- Front frame of a temperature controller in an oven's control column. It holds lens, keys and circuit board. Fingers press on it, and 220 V wiring runs behind it.
- Datum: middle of the cut-out, on the column's face; x right, y up, in mm.
- Column: 1.5 sheet with a 92 x 92 cut-out. Standard panel instruments are 96 x 96 outside.
- Lens: 66 x 40 x 1, centred at y 9.
- Four keys, 10 diameter, at y -30 and x -24, 1, 15.5 and 30. Their 12.5 skirts bear from behind, 1.8 in front of the column's face.
- Board: 86 square, its front 8 behind the face, with holes on a 77 square. M3 standoffs there also draw the frame onto the column, against a cover behind.
- The column's bay is aired and stays cool.
- Yearly need: 600.

Lens seat, key holes and board posts all have to line up, and one moulding gives them together. Flame-retardant ABS suits a cool place beside mains wiring.

The front is 96 mm square and 4 mm high, and hides the cut-out's edge by 2 mm all round. A 6 mm deep collar centres it in the opening. The front wall is 2.2 mm thick, so its inside meets the keys' skirts.

The lens lies in a recess 0.8 mm deep, on a ledge 2 to 3 mm wide round a 62 x 34 mm window. Key holes are 10.4 mm, so the keys move freely.

Four posts reach back to the board. Their bores taper from 4.04 to 3.84 mm for M3 threaded inserts, pressed in hot, because ABS threads would not last under the clamping pull. The posts stand over 1 mm clear of the collar, which avoids thick spots between them. Their own walls are 1.9 mm at the root, though, 85% of the front wall, where about 60% is the rule against sink marks. Faint marks can show on the front over all four posts. They can show along its edge too, where a border some 4 mm wide is solid for the full 4 mm of height, nearly twice the front wall. The gate belongs in this border, so that it stays under pressure until it sets, and the mould's front face needs a fine texture to hide the marks that remain. The model still lacks both gate and texture.

Drafts of 1° and 2° release front, collar and posts from a mould that parts on the column's face; the posts' bores have 0.6°, enough for polished core pins. The lens recess, the window and the key holes open toward the front by 1° a side, because straight walls would scrape along the mould's front half as it opens. Their widths differ by less than 0.1 mm between front and back, and the key holes keep their 10.4 mm at the narrow end.

The part in build123d (millimetres):

```python
"""Controller bezel."""

from build123d import *

BEZEL, BEZEL_H, BEZEL_CUT, BEZEL_WALL = 96, 4, 92, 2.2  # IEC 61554 panel instrument, 96 x 96
BEZEL_COLLAR, BEZEL_BLEND, LENS_SUNK = 6, 0.5, 0.8
DISPLAY, DISPLAY_Y, KEY_X, KEY_Y, KEY_D = (66, 40), 9, (-24, 1, 15.5, 30), -30, 10
LENS_R = 2
BOARD = 86
BOARD_Z = -8
BOARD_HOLES = 77
ON_BASE = (Align.CENTER, Align.CENTER, Align.MIN)
CUT = Mode.SUBTRACT


def corners(width, height):
    return [(i * width / 2, j * height / 2) for j in (-1, 1) for i in (-1, 1)]


inner, collar, hollow = BEZEL_H - BEZEL_WALL, BEZEL_CUT - 2 * BEZEL_BLEND, BOARD + 1.6
with BuildPart() as bezel:
    with BuildSketch():
        RectangleRounded(BEZEL, BEZEL, 2.5)
    extrude(amount=BEZEL_H, taper=2)
    with BuildSketch():
        RectangleRounded(collar, collar, 2.5)
    extrude(amount=-BEZEL_COLLAR, taper=1)
    fillet(bezel.faces().filter_by(Plane.XY).sort_by(Axis.Z)[1].inner_wires()[0].edges(), BEZEL_BLEND)
    with BuildSketch(Plane.XY.offset(BEZEL_H)):  # lens recess; like window and key holes, it opens toward the front
        with Locations((0, DISPLAY_Y)):
            RectangleRounded(DISPLAY[0] + 2 * BEZEL_BLEND, DISPLAY[1] + 2 * BEZEL_BLEND, LENS_R + BEZEL_BLEND)
    extrude(amount=-LENS_SUNK, taper=1, mode=CUT)
    fillet(bezel.faces().filter_by(Plane.XY).sort_by(Axis.Z)[-2].edges(), BEZEL_BLEND)
    with BuildSketch(Plane.XY.offset(-BEZEL_COLLAR)):
        RectangleRounded(hollow, hollow, 1)
    extrude(amount=BEZEL_COLLAR + inner, taper=1, mode=CUT)
    with Locations(*[(x, y, BOARD_Z) for x, y in corners(BOARD_HOLES, BOARD_HOLES)]):
        Cone(3.6, 3.8, inner - BOARD_Z, align=ON_BASE)
        fillet(bezel.edges().filter_by_position(Axis.Z, inner - 0.1, inner + 0.1).filter_by(Plane.XY), BEZEL_BLEND)
        Cone(2.02, 1.92, inner - BOARD_Z, align=ON_BASE, mode=CUT)  # for heat-set inserts
    fillet(bezel.edges(Select.LAST).group_by(Axis.Z)[-1], BEZEL_BLEND)
    with BuildSketch(Plane.XY.offset(BEZEL_H)):
        with Locations((0, DISPLAY_Y)):
            RectangleRounded(DISPLAY[0] - 4, DISPLAY[1] - 6, 1)
    extrude(amount=-BEZEL_H, taper=1, mode=CUT)
    with Locations(*[(x, KEY_Y, inner) for x in KEY_X]):
        Cone(KEY_D / 2 + 0.2, KEY_D / 2 + 0.24, BEZEL_WALL, align=ON_BASE, mode=CUT)  # 1 degree a side

result = bezel.part
```
